Telescope tubes of hard anodised aluminium slide in each other with 1 mm between their walls, and a small spring-loaded part must take up the play in each joint. It sits in the inner tube's 2 mm wall, where, from the outer surface, there is a round seat 12.3 mm across and 1.1 mm deep with a 4.3 mm hole through its floor. Inside all but the innermost tube slides the next one, whose bushes touch this wall, so nothing may stand out of the hole there. A wave spring, 9 mm inside and 12 mm outside, lies in the seat and gives 30 N at a height of 1.4 mm. The part presses on the outer tube, slides along it dry for up to 250 mm a stroke, and must be able to yield 0.6 mm when the tubes run tight. 1,680 are needed a year.

Dry sliding on anodised aluminium suits acetal, and 1,680 small round pieces a year pay for a simple mould.

The heights follow from the gap. At 1.4 mm the spring stands 0.3 mm out of its seat, so a head 0.7 mm thick just reaches the outer tube. The head is 11.9 mm across: it covers nearly all of the spring's width, yet passes into the 12.3 mm seat when pushed back. Made wider than the seat, it would stop after 0.3 mm.

An 8.6 mm hub inside the spring keeps it central. It is 0.8 mm long, so it meets the seat's floor after exactly 0.6 mm. A 4 mm stem in the 4.3 mm hole guides the part; it ends 1.65 mm below the head. Pushed back by the full 0.6 mm, it stays 0.05 mm inside the wall, and at rest it still reaches 0.25 mm into the hole. A stem of 1.9 mm would be guided better at rest, but pushed back it would stand 0.2 mm out of the wall, where the next tube's bush can catch on it. The sliding face has a 0.4 mm bevel round its rim.

The part in build123d (millimetres):

```python
"""Plunger. The underside of its head lies on z = 0, at rest 0.3 above the inner tube's outer surface; z points to the outer tube."""

from functools import cache
from build123d import *

TUBE_STEP = 6
TUBE_T = 2
TUBE_GAP = TUBE_STEP / 2 - TUBE_T
TUBE_PLAY = 0.3
THIN_BUSH = TUBE_GAP - TUBE_PLAY
PLUNGER_D = 11.9
STEM_D = 4
SEAT_DEPTH = 1.1
PLUNGER_YIELD = 0.6  # its head sinks into the spring's seat, further than tubes, bushes and plunger scatter together
PLUNGER_HUB = SEAT_DEPTH + TUBE_PLAY - PLUNGER_YIELD
STEM_L = TUBE_T + TUBE_PLAY - PLUNGER_YIELD - 0.05  # fully pushed back, it stays inside the wall, clear of the next tube's bush
PLUNGER = [(0, -STEM_L), (STEM_D / 2, -STEM_L), (STEM_D / 2, -PLUNGER_HUB), (4.3, -PLUNGER_HUB), (4.3, 0), (PLUNGER_D / 2, 0), (PLUNGER_D / 2, THIN_BUSH, 0.4), (0, THIN_BUSH)]


def outline(points):
    """A sketch through corners (u, v), or (u, v, radius)."""
    with BuildSketch() as sketch:
        with BuildLine():
            Polyline([p[:2] for p in points], close=True)
        make_face()
        for p in points:
            if len(p) > 2:
                fillet(sketch.vertices().sort_by_distance((*p[:2], 0))[0], p[2])
    return sketch.sketch


def chamfered(profile):
    """Corners (r, z) or (r, z, chamfer), with the chamfers worked out."""
    points = []
    for before, p, after in zip(profile[-1:] + profile, profile, profile[1:] + profile[:1]):
        ways = [(Vector(q[:2]) - Vector(p[:2])).normalized() for q in (before, after)]
        points += [(p[0] + w.X * p[2], p[1] + w.Y * p[2]) for w in ways] if len(p) > 2 else [p]
    return points


def turned(profile, mode=Mode.ADD):
    revolve(Plane.XZ * outline(chamfered(profile)), Axis.Z, mode=mode)


def lathe_piece(profile):
    with BuildPart() as piece:
        turned(profile)
    return piece.part


@cache
def make_plunger():
    return lathe_piece(PLUNGER)


result = make_plunger()
```
